- Fixes the top of an upper-arm tube to the underside of a shoulder piece.
- Datum: the shoulder piece's flat underside, z = 0, on the tube's axis; y is back.
- Shoulder piece: two M2 threads with 4.7 mm of use, at (4.2, -7.7) and (-4.2, 7.7); two 2 mm pin holes at (-4.2, -7.7) and (4.2, 7.7). Its outline is 24 across with flats 21 apart.
- Tube: carbon fibre, 12 outside and 10 inside. It runs 3.7 mm up into the shoulder piece and has 2 mm cross holes front and back at z = -5.5. A 1.6 mm lead passes down inside.
- Screws can only be reached from below.
- An operator leaning on the arm puts 5 N m on the joint, in twist or bending. No slip, no play.
- 400 a year, two in each product.

The joint has to hold 5 N m without moving, in a ring only 6 mm wide round the tube. Screws and pins share it by taking opposite diagonals.

The collar is 24 mm across, 21 over the flats and 11 mm high, milled from 6061-T6 and anodised. Two M2 x 12 screws go up from 3.7 mm deep counterbores and have 4.7 mm in the thread. The two face pins are 8.8 mm from the axis, so a 5 N m twist puts 5000 / 17.5 = 285 N on each. In bending, the worse screw takes about the same.

Two more spring pins cross the tube's walls and take 455 N each. They leave 8.8 mm free inside for the lead. A 1 mm slit and a side pinch screw close the 12.02 mm bore on the tube and remove the last play. Beside the counterbores the wall is only about 0.7 mm, which is the price of the small outline.

CAD program (OpenSCAD, mm):

```openscad
// Shoulder clamp. Its lower face is at z = 0; its top, at z = 11, meets the shoulder piece, so the brief's datum lies at z = 11 here.

$fn = 96;

CLEAR = 2.2;  // for M2
COUNTERBORE = 4.2;
LEAD_IN = 0.3;
// coiled spring pins ISO 8750: they locate the clamp without play and take the twist
DOWEL_D = 2;
DOWEL_LENGTH = 6;
DOWEL_DEPTH = 3.2;
CLAMP_D = 24;
CLAMP_FLATS = 21;
CLAMP_H = 11;
CLAMP_BORE = 12.02;
CLAMP_SLIT = 1;
PINCH_X = 8.3;
PINCH_SEAT = 3.5;
TUBE_PIN_R = 7.4;  // to the middle of the two pins that set each tube end's depth and twist; the lead passes between them
CLAMP_SPOTS = [[4.2, -7.7], [-4.2, 7.7]];  // screws on one diagonal and pins on the other
CLAMP_RECESS = 3.7;
eps = 0.01;

module clamp_screws() {
    for (p = CLAMP_SPOTS)
        translate([p.x, p.y, CLAMP_RECESS]) rotate([180, 0, 0]) children();
}

module clamp_dowels() {
    for (p = CLAMP_SPOTS)
        translate([-p.x, p.y, CLAMP_H]) children();
}

module tube_pins() {
    for (a = [90, -90])
        translate([0, 0, CLAMP_H / 2]) rotate([a, 0, 0]) translate([0, 0, TUBE_PIN_R]) children();
}

module pinch_screw() {
    translate([PINCH_X, PINCH_SEAT, CLAMP_H / 2]) rotate([-90, 0, 0]) children();
}

// A round hole that goes depth into -z, and clears what lies up to above over it.
module hole(d, depth, above = 0) {
    translate([0, 0, -depth]) cylinder(d = d, h = depth + above + eps);
}

module lead_in(d, size = LEAD_IN) {
    translate([0, 0, -size - eps])
        cylinder(r1 = d / 2 - eps, r2 = d / 2 + size + eps, h = size + 2 * eps);
}

module counterbored(grip, deep) {
    hole(CLEAR, grip);
    hole(COUNTERBORE, 0, deep);
}

// The clamp's outline: a circle with four flats.
module flatted(d, flats) {
    intersection() {
        circle(d = d);
        square(flats, center = true);
    }
}

// The collar with its bore, its slit, and the seat and hole of its pinch screw.
module slit_collar() {
    difference() {
        linear_extrude(CLAMP_H) flatted(CLAMP_D, CLAMP_FLATS);
        translate([0, 0, -eps]) cylinder(d = CLAMP_BORE, h = CLAMP_H + 2 * eps);
        translate([0, 0, CLAMP_H]) lead_in(CLAMP_BORE);
        rotate([180, 0, 0]) lead_in(CLAMP_BORE);
        translate([0, -CLAMP_SLIT / 2, -eps]) cube([CLAMP_D, CLAMP_SLIT, CLAMP_H + 2 * eps]);
        pinch_screw() {
            // open seat for the pinch screw's head
            linear_extrude(CLAMP_D / 2) hull() {
                circle(d = COUNTERBORE);
                translate([8, 0]) circle(d = COUNTERBORE);
            }
            hole(CLEAR, PINCH_SEAT);
            hole(2, CLAMP_D);
        }
    }
}

difference() {
    slit_collar();
    clamp_screws() counterbored(CLAMP_H, CLAMP_RECESS);
    clamp_dowels() hole(DOWEL_D, DOWEL_DEPTH);
    // for the pins of a tube end, from outside into the bore
    tube_pins() hole(DOWEL_D, DOWEL_LENGTH / 2, DOWEL_LENGTH);
}
```
